This arm carries one rotor of a quadcopter, and a field crew must be able to swap it with hex keys. Measured from an M3 board screw that stays in place while the arm slides outward off it, two flat plates clamp the root with M3 screws at (26.5, 8) and (13, -6) mm, mirrored at two of the four corners; the motor's axis is at (156, 0), with a 26 mm foot, M3 threads at 45° on a 19 mm circle (16 mm on some spares), a spinning bell 34 mm across, and a 5.7 mm screw head that dips 0.65 mm below the foot and needs a key from beneath. Thrust reaches 30 N upward, three 2.2 mm leads lie side by side on top under 19 mm tape, landings are rough, and 8,000 arms a year must come from a workshop without carbon fibre.

Because the hole pattern is only mirrored, a flat arm with no top or bottom serves every corner when turned over. Crews then stock one spare. I rout it from 6 mm phenolic laminate.

The root is 24 mm wide round its two screws, and an open slot lets it slide off the board screw. From there the beam tapers with the bending moment. Where it is 14 mm wide, 93 mm from the motor, 30 N gives 30 x 93 / 84 = 33 MPa, the highest stress in the free beam. The sides run straight where the tape goes, so it winds flat.

At the motor, four radial slots accept both screw circles, and an 8 mm hole clears the dipping screw head and admits the key. The tip reaches 27 mm past the axis, 10 mm beyond the bell, so the arm takes a knock before the bell does.

CAD program (OpenSCAD, mm):

```openscad
// Arm. Along +x from the stack screw. The same arm serves all four corners, turned over on two.

$fn = 96;
eps = 0.01;

ARM_T = 6;
M3_HOLE = 3.2;
WINDOW_R = 1.1;  // corners of the routed windows
ARM_L = 156;  // from the stack screw to the motor's axis
ARM_POST = [26.5, 8];  // the two screws in an arm's root, along and across
ARM_NUT = [13, -6];
TAPER_X = [36, 63];  // the straight taper of an arm, which takes the tape
TAPER_HALF_W = [9.3, 7];
MOTOR_PCD = 19;  // standard M3 motor patterns
MOTOR_PCD_SMALL = 16;

function unit(v) = v / norm(v);

// The points of an arc that leaves a corner p's incoming edge and joins its outgoing one.
function corner_arc(p, before, after, radius) =
    let (
        turn = atan2(cross(before, after), before * after),
        r = sign(turn) * radius,
        way = before + after,
        centre = p + r * [-way.y, way.x] / (1 + before * after),
        heading = atan2(before.y, before.x),
        steps = max(4, ceil(abs(turn) * $fn / 360))
    )
    [for (i = [0 : steps])
        let (a = heading + turn * i / steps)
        centre + r * [sin(a), -cos(a)]];

// A polygon with rounded corners; a corner [x, y, r] has a radius of its own.
module rounded(corners, radius = WINDOW_R) {
    n = len(corners);
    points = [for (c = corners) [c.x, c.y]];
    polygon([
        for (k = [0 : n - 1])
            let (
                before = unit(points[k] - points[(k + n - 1) % n]),
                after = unit(points[(k + 1) % n] - points[k]),
                r = len(corners[k]) > 2 ? corners[k][2] : radius
            )
            for (p = corner_arc(points[k], before, after, r)) p
    ]);
}

module holes(diameter, points) {
    for (p = points)
        translate(p) circle(d = diameter);
}

// A slot along x, centred, with its length between the end centres.
module slot(length, width) {
    hull()
        for (x = [-length / 2, length / 2])
            translate([x, 0]) circle(d = width);
}

root = [[20, -11, 6], [10, -11, 6], [-3, -6, 2], [-3, 6, 2], [16, 13, 6], [28, 13, 4]];  // between the plates
beam = [
    [TAPER_X[0], TAPER_HALF_W[0], 8],
    [TAPER_X[1], TAPER_HALF_W[1], 8],
    [92, 6, 60],
    [132, 5.7, 22]
];
pad = [[ARM_L - 9, 13.8, 6], [ARM_L, 11.6, 8], [ARM_L + 9, 13.6, 5], [ARM_L + 27, 3, 3.5]];
side = concat(beam, pad);
other_side = [for (i = [len(side) - 1 : -1 : 0]) [side[i].x, -side[i].y, side[i].z]];

module cutouts() {
    translate([-4, 0]) slot(8, M3_HOLE);  // the arm slides off the stack screw
    holes(M3_HOLE, [ARM_POST, ARM_NUT]);
    translate([ARM_L, 0]) {
        circle(d = 8);
        for (a = [45 : 90 : 315])
            rotate(a)
                translate([(MOTOR_PCD + MOTOR_PCD_SMALL) / 4, 0])
                    slot((MOTOR_PCD - MOTOR_PCD_SMALL) / 2, M3_HOLE);
    }
    rounded([[ARM_L + 15.5, -4.7], [ARM_L + 23.5, 0], [ARM_L + 15.5, 4.7]]);
}

difference() {
    linear_extrude(ARM_T) rounded(concat(root, side, other_side));
    translate([0, 0, -eps]) linear_extrude(ARM_T + 2 * eps) cutouts();
}
```
